- Completes the wall of a hexagonal sensor head on top of a robot's lamp tower.
- Positions are from the head's axis and underside.
- It surrounds a hexagonal floor plate, 330.6 mm across flats, 3 mm thick, with one flat to the rear, and is joined to it for good.
- The front wall already covers three faces and the first 25 mm of the next two. This part closes the rest, in line with that wall's 334 mm across flats.
- Person sensors look out at the middle of all three faces, 91 mm up, through 25 mm lenses that end 168 mm out.
- A 1.5 mm lid drops in flush with the rim at 131 mm. It must be easy to lift out by hand.
- Brackets behind the wall reach 50 mm to each side of every face's middle.
- Cleaned daily, lit by UV-C. One per robot, 200 a year.

What the front wall leaves open is one full face and two that lack 25 mm. That needs only two folds of 60°, in 1.5 mm 5052 with a 3 mm inside radius. Laser cutting makes the outline and all openings in the flat. The same alloy as the floor plate lets the head be welded and then coated as one.

Three windows, 74 × 60 mm, are centred 91 mm up. The lenses pass through them and end 1 mm outside the wall. Each window has a 3 mm bar across it, 70 mm up.

A flush lid gives fingers no edge to grip. So the rear face has a notch in its rim, 20 mm wide and 14 mm deep, 70 mm to one side of the middle. There it clears the window by 23 mm and the sensor's bracket by 10 mm, and a fingertip gets under the lid.

CAD program (build123d, mm):

```python
"""Head rear."""

import math
from build123d import *

UP = (0, 0, 1)
FRONT = (0, -1, 0)
TOWER_Y = -117
FLANGE_T = 6
SHELL_T, SHELL_R, SHELL_STUB, TOWER_PLATE_T = 1.5, 3, 25, 3
HEAD_AF, HEAD_Z, HEAD_TOP = 334, 1569, 1700
WINDOW_Z, WINDOW_SIZE, WINDOWS = 1660, (74, 60), 6
WINDOW_BAR_Z, WINDOW_BAR_H = 1639, 3
FINGER_X, FINGER_NOTCH = 70, (20, 14)
BEZEL_AT = 162


def at(x, y, z, normal=UP, across=None):
    """A place whose z axis is the normal."""
    return Location(Plane((x, y, z), x_dir=across or ((0, 1, 0) if abs(normal[0]) > 0.9 else (1, 0, 0)), z_dir=normal))


def ring(home, radius, count, z=0, start=0):
    """Places round a circle, the first toward -y."""
    return [home * Rot(0, 0, start + 360 * k / count) * Pos(0, -radius, z) for k in range(count)]


TOWER = Pos(0, TOWER_Y, 0)
HEAD, COLUMN_CAP, LID = (TOWER * Pos(0, 0, z) for z in (HEAD_Z, HEAD_Z - FLANGE_T, HEAD_TOP - SHELL_T))
BEZELS = ring(HEAD, BEZEL_AT, WINDOWS, TOWER_PLATE_T)
PERSON_SENSORS = [b * at(0, 0, WINDOW_Z - HEAD_Z - TOWER_PLATE_T, FRONT) for b in BEZELS]


def bent(plane, thickness, radius, *middle):
    """The section of a bent sheet, from the corners of its middle line and the inside radius."""
    with BuildSketch(plane) as section:
        with BuildLine():
            FilletPolyline(*middle, radius=radius + thickness / 2)
        trace(line_width=thickness)
    return section.sketch


def shell_corners(across_flats, sides, first, last, stub):
    """The middle line of a prism's wall from corner first to corner last, and a stub further at both ends, or, if the stub is negative, to that far short of the next corners; corner 0 ends the front face."""
    radius = (across_flats - SHELL_T) / 2 / math.cos(math.pi / sides)
    corner = lambda k: Vector(0, -radius).rotate(Axis.Z, (k + 0.5) * 360 / sides)
    toward = lambda a, b: corner(a) + (corner(b) - corner(a)).normalized() * (stub if stub > 0 else (corner(b) - corner(a)).length + stub)
    return [toward(first, first - 1), *[corner(k) for k in range(first, last + 1)], toward(last, last + 1)]


def head_wall(first, last, stub):
    with BuildPart() as wall:
        extrude(bent(Plane.XY, SHELL_T, SHELL_R, *shell_corners(HEAD_AF, WINDOWS, first, last, stub)), HEAD_TOP - HEAD_Z, dir=UP)
        with BuildSketch(*[Plane(HEAD.inverse() * place) for place in PERSON_SENSORS]):
            RectangleRounded(*WINDOW_SIZE, 2)
            with Locations((0, WINDOW_BAR_Z - WINDOW_Z)):
                Rectangle(2 * WINDOW_SIZE[0], WINDOW_BAR_H, mode=Mode.SUBTRACT)
        extrude(amount=10, mode=Mode.SUBTRACT)
    return wall.part


with BuildPart() as wall:
    add(head_wall(2, 3, -SHELL_STUB))
    with BuildSketch(Plane.XZ.offset(-HEAD_AF / 2)):  # a finger lifts the lid here
        with Locations((FINGER_X, HEAD_TOP - HEAD_Z)):
            RectangleRounded(FINGER_NOTCH[0], 2 * FINGER_NOTCH[1], 5)
    extrude(amount=SHELL_T, mode=Mode.SUBTRACT)

result = wall.part
```
